Please hold the video antenna at the tail of our little quadcopter so that a crash bends something instead of breaking it.

Datum: midway between the two rear posts, at the roof's underside. The posts are 3.5 mm across, at x = ±7, and open at the top until the roof goes on. The antenna's stem is 2.2 mm across; its foot is 8.1 mm behind the datum and 5.1 mm down, and it leans back 33°. Its cable comes in from below and ends in a small plug, wider than the stem, that must pass through. The antenna weighs 2.3 g, so a 100 g knock gives 2.3 N. Two battery leads pass between the posts, 6 mm below the roof, then rise behind the tail and need something to be tied to. Propeller tips sweep past 11.6 mm from the centreline, up to about 4.7 mm below the roof. 1,000 a year; our own printers can't do soft plastics.

Something soft is wanted twice over: to let the antenna swing in a crash, and to let the cable's plug through a hole smaller than itself. So it is moulded TPU.

Two collars push over the posts with bores 0.15 mm under size, so no screws are needed, and the roof then keeps them down. The body is 5.8 mm high to stay above the battery leads. At its widest it reaches 9.7 mm from the centreline, 1.9 mm clear of the propellers.

A neck 4.8 mm wide runs back to a socket 4.4 mm across and 7 mm long, set at the antenna's 33°. Its bore is 0.25 mm under the stem's size: it stretches over the plug, then grips the stem. The socket is long enough to take a cable tie round it and the leads. The mould parts at the underside and up the socket's axis. The slanted bore would need a slide, so it is drilled afterwards in a jig.

The part in CadQuery (millimetres):

```python
"""Tail holder. Pushed over the rear posts; its socket stretches over the antenna's plug and grips the stem. Drawn in the craft's frame: y runs toward the tail, z up, and the brief's datum is at (0, 28.5, 23.3)."""

from math import cos, radians, sin
import cadquery as cq

FOOT_H = 1.8
FLOOR_T = 2.5
POST_H = 19
DECK_Z = FOOT_H + FLOOR_T
ROOF_Z = DECK_Z + POST_H
REAR_POST = (7, 28.5)
POST_D = 3.5
DRAFT = 1
COLLAR_D = 5.4
GRIP = 0.15
STEM_GRIP = 0.25
HOLDER_H, HOLDER_FRONT, NECK_W, SOCKET_D, SOCKET_FROM, SOCKET_TO = 5.8, 24.8, 4.8, 4.4, 0.7, 7.7
ANTENNA_AT, ANTENNA_LEAN = (0, 36.6, 18.2), 33  # foot of the stem
STEM_D = 2.2


def outline(corners):
    """A polygon through (x, y, radius), rounded at each corner that has a radius."""
    points = [c[:2] for c in corners]
    sketch = cq.Sketch().polygon(points + points[:1])
    for x, y, radius in corners:
        if radius:
            sketch = sketch.reset().vertices(cq.selectors.NearestToPointSelector((x, y, 0))).fillet(radius)
    return sketch.reset()


def both_sides(half):
    """The corners of a left half, followed by their mirror images."""
    return half + [(-x, y, r) for x, y, r in reversed(half) if x]


ANTENNA = cq.Plane(
    origin=ANTENNA_AT,
    xDir=(1, 0, 0),
    normal=(0, sin(radians(ANTENNA_LEAN)), cos(radians(ANTENNA_LEAN))),
)


def tail_holder_blank():
    x, y = REAR_POST
    edge = x + COLLAR_D / 2
    body = outline(both_sides([(3.6, y - 0.5, 1), (4.6, HOLDER_FRONT, 1), (edge, HOLDER_FRONT, 2), (edge, y + COLLAR_D / 2, 2.5),
                               (NECK_W / 2, y + 4, 2), (NECK_W / 2, ANTENNA_AT[1], 0)]))
    socket = (
        cq.Workplane(ANTENNA)
        .workplane(offset=SOCKET_FROM)
        .circle(SOCKET_D / 2)
        .extrude(SOCKET_TO - SOCKET_FROM)
    )
    return (
        cq.Workplane("XY", origin=(0, 0, ROOF_Z - HOLDER_H))
        .placeSketch(body)
        .extrude(HOLDER_H, taper=DRAFT)
        .faces(">Z")
        .workplane(origin=(0, 0, 0))
        .pushPoints([(x, y), (-x, y)])
        .hole(POST_D - GRIP)
        .union(socket)
    )


stem = cq.Workplane(ANTENNA).circle((STEM_D - STEM_GRIP) / 2).extrude(2 * SOCKET_TO, both=True)

result = tail_holder_blank().cut(stem)
```
